- Trim panel on the left breast of a walking toy robot, in a colour of its own. It also closes the hinge of the chest dome.
- Datum: x to the robot's left from its middle, y backward from the torso's seam, z up from the floor.
- Plinth on the torso: x 22 to 45, z 230 to 259. Its face lies at y = -32.8 at x = 22 and falls back 0.4 mm per mm of x.
- The plinth has two 2.6 mm holes at (x, z) = (27, 238) and (28.5, 251), along y.
- Dome pin: axis along x at y = -35.5, z = 255; 3.4 mm thick up to x = 23.5, then a tip to x = 25 with a rubber ring of 4 mm outside. Behind it stands a pad of the torso, 2.8 mm high, whose front at y = -34.1 is hollowed to a 3.55 mm round; the ring must be squeezed.
- The dome swings inside x = 21.4; the torso's flank is at x = 46.
- Load: a child's hand on the dome. Indoor use.
- 100,000 a year.

The panel has to look like trim and hold a hinge pin, so I make it an injection moulding in ABS, coloured in the material, and glue it to its plinth. Two 2.4 mm pegs, 2.8 mm long, place it while the glue sets.

It covers x 21.8 to 45, which leaves 0.4 mm beside the dome. The back follows the slanted plinth. The body is a shell with walls of about 1.7 mm, so that the front doesn't sink.

Round the dome's pin I leave a solid block, with a half-round notch of 3.55 mm that is open to the back. It closes the torso's cradle from the front and squeezes the 4 mm ring, which gives the dome its friction. Because notch, pegs and hollow all open along y, the mould needs no slides.

In front of the pin, where a pull on the dome lands, a pad raises the front to y = -39, from the panel's inner edge to x = 26.4 and between z = 252 and 258. The notch reaches y = -37.3, so 1.7 mm stands before the pin. Without the pad the wall would be 1.2 mm at most and 0.7 mm at the notch's end, and beside the dome the notch would break through the bevel of the front over about 0.3 mm of x. The dome swings clear of the pad, inside x = 21.4.

Two sunk vents, 1.5 mm deep, decorate the outer side. The hollow is shallower behind them, so a floor of about 1.5 mm remains.

The model, in FreeCAD:

```python
"""Left chest panel."""

import math
import FreeCAD as App
import Part
from FreeCAD import Vector

DRAFT = 1.5
RIB_DRAFT = 0.6
DOWEL_D = 2.4
DOME_HINGE = (-35.5, 255)
DOME_PIN_X = (23.5, 25)
DOME_SEAT = 3.55
PANEL_PEGS = [(27, 238), (28.5, 251)]
FRONT, LEFT = Vector(0, -1, 0), Vector(1, 0, 0)


def tan(degrees):
    return math.tan(math.radians(degrees))


def spot(u, v, w):
    return Vector(u, -w, v)


def oblong(u0, u1, v0, v1):
    return [(u0, v0), (u1, v0), (u1, v1), (u0, v1)]


def slope(w, u=0, per_u=0, v=0, per_v=0):
    """A slanted level: w at (u, v)."""
    return lambda a, b: w + (a - u) * per_u + (b - v) * per_v


def inset(outline, by):
    sides = list(zip(outline, outline[1:] + outline[:1]))
    sense = math.copysign(1, sum(a[0] * b[1] - a[1] * b[0] for a, b in sides))
    normals = [(sense * (a[1] - b[1]) / math.dist(a, b), sense * (b[0] - a[0]) / math.dist(a, b)) for a, b in sides]
    return [tuple(p[k] + by * (m[k] + n[k]) / (1 + m[0] * n[0] + m[1] * n[1]) for k in (0, 1))
            for p, m, n in zip(outline, normals[-1:] + normals, normals)]


def blends(lengths, radii):
    """A polygon as straights and rounded corners; each point is (side, share of that side)."""
    count, shares, out = len(lengths), [], []
    for k, length in enumerate(lengths):
        a, b = (min(r / length, 1) for r in (radii[k], radii[(k + 1) % len(radii)]))
        shares.append((a / (a + b),) * 2 if a + b > 0.85 else (a, 1 - b))
    for k, (a, b) in enumerate(shares):
        if radii[k]:
            out.append([((k - 1) % count, shares[k - 1][1]), (k, 0), (k, a)])
        if b > a:
            out.append([(k, a), (k, b)])
    return out


def bezier_face(poles):
    surface = Part.BezierSurface()
    surface.increase(len(poles) - 1, len(poles[0]) - 1)
    for i, row in enumerate(poles, 1):
        for j, pole in enumerate(row, 1):
            surface.setPole(i, j, pole)
    return surface.toShape()


def hull(net, across, along):
    """The solid round a cage of rows of points, its corners blended."""
    count = len(net[0])
    us = blends([sum((row[(j + 1) % count] - row[j]).Length for row in net) / len(net) for j in range(count)], across)
    vs = blends([sum((b[j] - a[j]).Length for j in range(count)) / count for a, b in zip(net, net[1:])], along)

    def at(v, u):
        a, b = [row[u[0]] * (1 - u[1]) + row[(u[0] + 1) % count] * u[1] for row in net[v[0]:v[0] + 2]]
        return a * (1 - v[1]) + b * v[1]

    def edge(points):
        if len(points) == 2:
            return Part.makeLine(*points)
        curve = Part.BezierCurve()
        curve.setPoles(points)
        return curve.toShape()

    faces = []
    for sv in vs:
        for su in us:
            p = [[at(v, u) for u in su] for v in sv]
            flat = False
            if len(su) == len(sv) == 2:
                normal = (p[0][1] - p[0][0]).cross(p[1][0] - p[0][0]).normalize()
                flat = abs(normal.dot(p[1][1] - p[0][0])) < 1e-8
            if flat:
                faces.append(Part.Face(Part.makePolygon(p[0] + p[1][::-1] + p[0][:1])))
            else:
                faces.append(bezier_face(p))
    for v in (vs[0][0], vs[-1][-1]):
        faces.append(Part.Face(Part.Wire([edge([at(v, u) for u in su]) for su in us])))
    return Part.Solid(Part.Shell(faces))


def stack(levels, corner=0, edge=0, wall=0, draft=DRAFT):
    """A body through levels (w, outline, blend) along the pull; a number for an outline sets the last one in by so much. With wall: the room inside."""
    net, blend = [], []
    outline, foot = None, 0
    for k, (w, shape, *r) in enumerate(levels):
        outline = shape if isinstance(shape, list) else inset(outline, shape)
        level = w if callable(w) else slope(w)
        height = sum(level(*p) for p in outline) / len(outline)
        foot = height if k == 0 else foot
        drop = 0 if not wall else wall if k else 1
        points = inset(outline, 0.9 * wall + (height - foot) * tan(draft))
        net.append([spot(*p, level(*p) - drop) for p in points])
        blend.append(r[0] if r else 0)
    if edge and not wall:
        net.append([spot(*p, level(*p)) for p in inset(points, edge)])
        blend[-1:] = edge * 1.5, 0
    return hull(net, [corner] * len(outline), blend)


def slab(outline, w0, w1, corner=0, edge=0, draft=DRAFT):
    return stack([(w0, outline), (w1, 0)], corner, edge, draft=draft)


def rib(u0, u1, v0, v1, w0=-2, w1=40):
    """A rib that stands on the inside of a shell and ends at w0."""
    return slab(oblong(u0, u1, v0, v1), w0, w1, draft=-RIB_DRAFT)


def post(at, d, w0, w1, draft=0):
    """A round along the pull, of diameter d at w0; it narrows toward w1 by the draft."""
    base, axis, height = spot(*at, w0), FRONT * math.copysign(1, w1 - w0), abs(w1 - w0)
    if draft:
        return Part.makeCone(d / 2, d / 2 - height * tan(draft), height, base, axis)
    return Part.makeCylinder(d / 2, height, base, axis)


def sunk(body, outlines, depth, w0, corner=0):
    """Cutters for recesses that follow the body's skin."""
    lowered = body.translated(FRONT * -depth)
    return [s for o in outlines for s in slab(o, w0, 70, corner, draft=0).cut(lowered).Solids]


PANEL = [(21.8, 229.5), (33, 231.5), (44, 239.5), (45, 255), (41.5, 259.3), (21.8, 259)]
PANEL_SEAT = slope(32.8, 22, -0.4)

y, z = DOME_HINGE
levels = [
    (PANEL_SEAT, PANEL),
    (slope(36.8, 22, -0.42), 0.1, 1),
    (slope(39, 22, -0.3), [(23, 233), (31.5, 234.5), (39.5, 241), (40.3, 252.5), (38.5, 255.3), (23, 256.5)]),
]

plate = stack(levels, 2, 1)
vents = sunk(plate, [[(33, 247.5), (38.8, 248), (38.8, 253), (33, 253.5)],
                     [(33, 240), (38.5, 241.8), (38.8, 246.3), (33, 245.8)]], 1.5, 25)
pad = slab(oblong(22, DOME_PIN_X[1] + 1.4, z - 3, z + 3), 34, 39, 1, 0.5)  # pad that thickens the wall before the dome's pin
skin = plate.cut(vents).fuse(pad)

# the hollow, with its ribs and bosses
room = stack(levels, 2, wall=1.7).cut([
    *[post(p, DOWEL_D + 0.6, 20, 40, -RIB_DRAFT) for p in PANEL_PEGS],
    # with the floor of the vents and the block round the dome's pin
    slab(oblong(31.8, 46, 230, 260), slope(36, 22, -0.3), 42, draft=-DRAFT),
    rib(20, DOME_PIN_X[1] + 1.4, z - 3, z + 5, 20, 42),
])

radius, back = DOME_SEAT / 2, y + 6
arc = Part.Arc(Vector(20.5, y, z - radius), Vector(20.5, y - radius, z), Vector(20.5, y, z + radius))
sides = Part.makePolygon([
    Vector(20.5, y, z + radius),
    Vector(20.5, back, z + radius + 0.1),
    Vector(20.5, back, z - radius - 0.1),
    Vector(20.5, y, z - radius),
])
eye = Part.Wire([arc.toShape(), *sides.Edges])
notch = Part.Face(eye).extrude(LEFT * (DOME_PIN_X[1] + 0.3 - 20.5))

pegs = [post(p, DOWEL_D, PANEL_SEAT(*p) + 1.5, PANEL_SEAT(*p) - 2.8) for p in PANEL_PEGS]

result = skin.cut([*room.Solids, notch]).fuse(pegs).removeSplitter()
Part.show(result)
```
